- Holds a robot's battery in place lengthwise on a flat aluminium door in the floor. Two straps hold it down and sideways; they are not part of this job.
- Pack: 260 mm wide, 290 long and 160 high, 13 kg, with edges rounded to 4 mm.
- Datum: the pack's centre on the door's upper face.
- The straps' uprights stand at x = ±130.5 mm, over the pack at y = ±85.
- Door, tray and pack rise together through a floor opening whose edges lie at y = -154 and +182, and x = ±168.
- Jolts of 3 g fore and aft: 383 N on one end.
- The tray stays on the door for good. Dry space, some condensation.
- 60 a year.

Only the two ends of the pack need a stop, so the tray is a shallow channel: one strip of 2 mm 5052 sheet, laser-cut and bent up at both ends. That alloy bends well, and welds to the aluminium door.

The lips stand 292 mm apart inside, which leaves the pack 1 mm at each end. Outside they measure 296 mm, so the front one passes the floor opening with 6 mm to spare. They rise to 25 mm, well above the pack's rounded edge. If all 383 N pressed on a lip's top, 23 mm above the floor sheet, the bend would see 8.8 N m. Over 220 mm of width that is 60 MPa, about a third of yield.

The 220 mm width keeps the tray 20 mm inside the straps' uprights. A 160 × 220 mm window takes out the middle of the floor, where the sheet does no work, and the pack rests on the frame that remains.

The part in CadQuery (millimetres):

```python
"""Battery tray. Welded to the door; its lips keep the pack from sliding fore and aft."""

import cadquery as cq

BOX_T = 2
BATTERY = (260, 290, 160)

y = BATTERY[1] / 2 + BOX_T + 1
length = BATTERY[0] - 40
height = 25

inside = (
    cq.Workplane("XY", origin=(0, 0, BOX_T))
    .box(length, 2 * (y - BOX_T), height, centered=(True, True, False))
    .edges("|X and <Z")
    .fillet(BOX_T)
)
window = (
    cq.Workplane("XY")
    .box(BATTERY[0] - 100, BATTERY[1] - 70, BOX_T, centered=(True, True, False))
    .edges("|Z")
    .fillet(20)
)

result = (
    cq.Workplane("XY")
    .box(length, 2 * y, height, centered=(True, True, False))
    .edges("|X and <Z")
    .fillet(2 * BOX_T)
    .cut(inside)
    .cut(window)
)
```
